When the key frees a flush door handle, its lever should pop out by itself, far enough for fingers to get behind it. This spring does that.
- It sits on the lever's 4 mm pivot pin, between two lugs 5.8 mm apart.
- With the lever shut, it pushes between a flat plate 5.8 mm below the pin's axis and the inside of the lever, 8.4 mm above the axis at a point 12 mm along. Both surfaces run off to the same side of the pin.
- The lever turns up to 38 degrees from shut, and the spring should never go slack.
- Other parts of the handle begin 30 mm along from the pin.
- Rain can get in, and it is never serviced.
- One per handle, 8,000 a year.

The pin is already there, so a torsion spring on it needs no seat of its own. It is coiled from 1 mm stainless spring wire, since rain gets in.

The coil has an inside diameter of 4.8 mm, which leaves room on the 4 mm pin for the coil to tighten as the lever shuts. It is wound with 4.25 turns at a pitch of 1.05 mm. The shut lever tightens it to about 4.4 turns, which make it 5.6 mm long, just inside the 5.8 mm between the lugs.

Two straight 14 mm legs leave it on the same side, 32 degrees apart with the lever shut. One lies on the plate, the other under the lever. The lever opens them to 70 degrees, so they must be wound further apart than that to keep some push. Wound at 32 degrees, they would not push at all. The program draws the spring as it is wound, with its legs 90 degrees apart, which leaves 20 degrees of push when the lever is fully open.

The two legs bend too, and count as half a turn. The rate is 190,000 / (10.8 x 5.8 x 4.75), about 640 N·mm per turn or 1.77 N·mm per degree. Wound to 90 degrees, the spring gives 20 x 1.77 = 35 N·mm with the lever fully open and 58 x 1.77, about 103 N·mm, with it shut. That stresses the wire to about 1,200 MPa, against a strength of some 1,900 MPa. It is soft enough to fold the lever against with a finger.

CAD program (build123d, mm):

```python
"""Lever spring, drawn as it is wound. Z is the pin's axis, and the plate lies on the +X side."""

from build123d import *

WIRE, COIL_R, COIL_PITCH, COIL_TURNS, LEG, LEG_ANGLE = 1, 2.9, 1.05, 4, 14, 90  # the lever holds the legs 32 degrees apart when shut, 70 when open
COIL_ANGLE = 360 * COIL_TURNS + 180 - LEG_ANGLE
COIL_LENGTH = COIL_PITCH * COIL_ANGLE / 360
SPRING_TIPS = Vector(COIL_R, -LEG, 0), Vector(COIL_R, LEG, COIL_LENGTH).rotate(Axis.Z, COIL_ANGLE)

with BuildPart() as spring:
    with BuildLine() as path:
        coil = Helix(COIL_PITCH, COIL_LENGTH, COIL_R)
        Line(SPRING_TIPS[0], coil @ 0)
        Line(coil @ 1, SPRING_TIPS[1])
    with BuildSketch(Plane(SPRING_TIPS[0], z_dir=(0, 1, 0))):
        Circle(WIRE / 2)
    sweep(path=path.wire())

result = spring.part
```
